Design the trough in which the main cable chain of a take-out robot lies and rolls. It hangs on the back of the beam.

Datum: the first of six M5 threads in the beam's back face; the others follow every 200 mm along x. The chain is 85 wide and 35 high, and its middle runs 77.5 out from the face. Its underside is 98 below the threads. The fixed end is screwed down with two M4 at x -9.5 and 5.5, on the chain's middle line. The lower run needs support up to x 944; beyond that the chain is in its bend.

Stop blocks stick out of the beam from 21 above the threads upward. Chain and leads weigh about 3 kg and move at up to 2 m/s. Dust shouldn't collect under the chain. 500 a year.

One bend does the job: an angle in 2 mm DC01 steel, with a floor for the chain and a leg for the beam. The floor is 122 mm wide, against the chain's outer edge at 120. It runs from x -28.5 to 1,028.5, past the last supported point at 944.

The load hardly matters. Three kilograms at 77.5 mm make 2.3 N m over a bend more than a metre long, or about 3 MPa.

The leg is 116 mm high. Its top edge is 16 mm above the screws, which leaves 5 mm under the stop blocks. Six 5.5 mm holes match the beam.

Two M4 threads must hold the chain's end, and 2 mm sheet is too thin to tap well, so the floor has 5.4 mm holes for clinch nuts. Eleven more holes, 6.6 to 12 mm, open the floor, but alone they don't keep it free of dust. Between x 45 and 937 only one of them reaches under the chain, and that by 3 mm, which leaves some 890 mm of closed floor for dust to collect on. So the floor has 29 slots there, each 20 mm wide along x, spaced every 30 mm with their middles from x 70 to 910. They run from 45 to 110 mm out from the beam, so that the chain's sides still lie on metal. Under the chain, dust can then lie only on narrow bars, on the strips under the chain's sides, and around the round holes at the floor's ends, before x 60 and beyond 920. The bars carry the chain's outer side: 1.5 kg at 75 mm make 1.1 N m over 28 bars of 10 mm, or about 6 MPa. Laser and brake make it without tooling, and powder coating protects it.

The part in build123d (millimetres):

```python
"""Chain tray. x starts at its end, 28.5 before the beam's first M5 thread; y at the beam's face; z at the floor's underside, 100 below the threads."""

from itertools import pairwise
from build123d import *

RIGHT = (1, 0, 0)
BACK = (0, 1, 0)
UP = (0, 0, 1)
BELOW = (Align.CENTER, Align.CENTER, Align.MAX)
THREADS = {3: (0.5, 3.4, 5.5, 6.5, 2.5), 4: (0.7, 4.5, 7, 8, 3), 5: (0.8, 5.5, 8.5, 9.5, 4), 6: (1, 6.6, 10, 11, 5), 8: (1.25, 9, 13, 15, 6),
           10: (1.5, 11, 16, 18, 8), 12: (1.75, 13.5, 18, 20, 10), 20: (2.5, 22, 30, 33, 17)}
CLINCH_HOLE = 5.4
CHAIN_HOLES = (28, 43)
SHEET = 2
BEAM_W = 175
TRAY_X = 1148
TRAY_L = 1057
TRAY_W = 122
TRAY_H = 116
TRAY_SCREWS = [(28.5 + 200 * k, 100) for k in range(6)]
TRAY_VENTS = [(19, 106, 6.6), (69, 64, 9), (69, 106, 9), (504, 25, 6.6), (742, 35, 6.6), (966, 25, 6.6), (972, 64, 12), (972, 110, 9), (1016, 64, 6.6), (1016, 78, 6.6), (1016, 102, 6.6)]
TRAY_SLOTS, TRAY_SLOT = [(98.5 + 30 * k, 77.5) for k in range(29)], (65, 20)  # dust falls through them; the chain's sides run on the metal beside them
TRAVERSE_CHAIN_Y = 165
TRAVERSE_CHAIN_START = 1210


def at(x=0, y=0, z=0, axis=UP, toward=None):
    """A place whose z points along axis, and whose x along toward."""
    toward = toward or (BACK if abs(axis[0]) > 0.9 else RIGHT)
    return Plane((x, y, z), x_dir=toward, z_dir=axis).location


def holes(points, axis, d, depth):
    """Plain holes from points on a face that looks along axis."""
    with Locations(*[at(*p, axis) for p in points]):
        Cylinder(d / 2, depth, align=BELOW, mode=Mode.SUBTRACT)


def cleared(points, axis, m, depth):
    holes(points, axis, THREADS[m][1], depth)


def clinched(points, axis, t=SHEET):
    """Holes for M4 clinch nuts."""
    holes(points, axis, CLINCH_HOLE, t)


def outline(corners, plane=Plane.XY):
    """A face through corners (u, v) or (u, v, radius)."""
    with BuildSketch() as sketch:
        Polygon(*[c[:2] for c in corners], align=None)
        for c in corners:
            if len(c) > 2:
                fillet(sketch.vertices().sort_by_distance((c[0], c[1], 0))[0], c[2])
    return plane * sketch.sketch


def bent(line, t, plane):
    """The section of a bent sheet: line is one of its faces, and the metal lies to its left."""
    ways = [(Vector(*b) - Vector(*a)).normalized() for a, b in pairwise(line)]
    near, far = [], []
    for p, a, b in zip(line, ways[:1] + ways, ways + ways[-1:]):
        q = Vector(*p) + Vector(-(a + b).Y, (a + b).X) * (t / (1 + a.dot(b)))
        turn = a.cross(b).Z
        radii = [(), ()] if abs(turn) < 1e-6 else [(2 * t,), (t,)] if turn > 0 else [(t,), (2 * t,)]
        near.append((*p, *radii[0]))
        far.append((q.X, q.Y, *radii[1]))
    return outline(near + far[::-1], plane)


with BuildPart() as tray:
    extrude(bent([(0, TRAY_H), (0, 0), (TRAY_W, 0)], SHEET, Plane.YZ), TRAY_L, dir=RIGHT)
    cleared([(x, SHEET, z) for x, z in TRAY_SCREWS], BACK, 5, SHEET)
    clinched([(TRAVERSE_CHAIN_START - u - TRAY_X, TRAVERSE_CHAIN_Y - BEAM_W / 2, SHEET) for u in CHAIN_HOLES], UP)
    for x, y, d in TRAY_VENTS:
        holes([(x, y, SHEET)], UP, d, SHEET)
    with BuildSketch():
        with Locations(*TRAY_SLOTS):
            SlotOverall(*TRAY_SLOT, rotation=90)
    extrude(amount=SHEET, mode=Mode.SUBTRACT)

result = tray.part
```
